In a servo motor, a ball bearing 26 mm across sits in an aluminium shield and takes the shaft's thrust. This part keeps its outer ring from coming out.

From the bearing's axis and the shield's face:
- The bearing stands 0.2 mm proud of the face. Only its outer ring may be touched, outside a diameter of 21 mm.
- Three M3 threads in the shield, 16.8 mm from the axis, at 30°, 150° and 270° from the x axis.
- Wires pass through a slot in the shield above y = 15.5 mm, which must stay open.
- 3.2 mm are free in front of the face, screw heads included.
- The shaft may pull with 98 N, and the ring must have no play at any temperature up to 130 °C.
- 400 a year.

A stiff plate would either leave play or bend by chance, because the bearing's height varies. So the retainer is itself the spring: 0.8 mm of hard 301 strip, screwed flat on the shield.

Its opening is 27 mm, wider than the bearing. Three tongues, 7 mm wide, reach in to 11 mm from the axis and land on the outer ring. The bearing stands 0.2 mm proud and lifts them by that much; they are too short to bend much themselves, so the plate bends and twists between the screws. I estimate about 340 N in all, against a pull of 98 N; this is to be tested. A bearing may be 0.12 mm narrower than its nominal width. It then stands 0.08 mm proud and is pressed with about 136 N, or 120 N at 130 °C, where the aluminium seat has outgrown it by 0.01 mm. To stay above 98 N it must stand at least 0.07 mm proud when cold; measure this before the retainer goes on.

The tongues lie midway between the screws. Their roots have 1 mm radii, so that no sharp notch starts a crack in the bent plate.

The outside is 43 mm across, cut straight at y = 15.5 to leave the wire slot open. With low button heads of 1.65 mm the whole takes 2.45 of the 3.2 mm. Laser cutting needs no tool, which suits 400 a year, and the part stays flat.

CAD program (CadQuery, mm):

```python
"""Bearing retainer. Screwed flat on the shield; the tongues between its screws spring against the bearing's outer ring."""

import math
import cadquery as cq

CLEARANCE = {3: 3.4}
LIP_D = 22
SLOT_FLOOR = 15.5
POST_R = 16.8
RETAINER_OD, RETAINER_BORE, RETAINER_T, TONGUE_W, TONGUE_R = 43, 27, 0.8, 7, 1


def turned(point, angle):
    """A point of the cross section, turned about the shaft."""
    c, s = math.cos(math.radians(angle)), math.sin(math.radians(angle))
    return point[0] * c - point[1] * s, point[0] * s + point[1] * c


def from_shaft(edge):
    """Distance of an upright edge from the shaft."""
    return math.hypot(edge.Center().x, edge.Center().y)


POST_ANGLES = (60, 180, 300)
POSTS = [turned((0, POST_R), angle) for angle in POST_ANGLES]

tongues = (
    cq.Workplane("XY")
    .polarArray(LIP_D / 2, 0, 360, len(POSTS))
    .box(TONGUE_W, TONGUE_W, RETAINER_T, centered=(False, True, False))
)
opening = (
    cq.Workplane("XY")
    .circle(RETAINER_BORE / 2)
    .extrude(RETAINER_T)
    .cut(tongues)
    # tips
    .edges("|Z")
    .filter(lambda e: from_shaft(e) < RETAINER_BORE / 2 - TONGUE_R)
    .fillet(TONGUE_R / 2)
    # roots
    .edges("|Z")
    .filter(lambda e: from_shaft(e) > RETAINER_BORE / 2 - TONGUE_R / 2)
    .fillet(TONGUE_R)
    .rotate((0, 0, 0), (0, 0, 1), 90)
)

beyond_slot = (
    cq.Workplane("XY", origin=(0, SLOT_FLOOR, 0))
    .box(RETAINER_OD, RETAINER_OD, RETAINER_T, centered=(True, False, False))
)
retainer = (
    cq.Workplane("XY")
    .circle(RETAINER_OD / 2)
    .pushPoints(POSTS)
    .circle(CLEARANCE[3] / 2)
    .extrude(RETAINER_T)
    .cut(beyond_slot)
    .cut(opening)
)

result = retainer
```
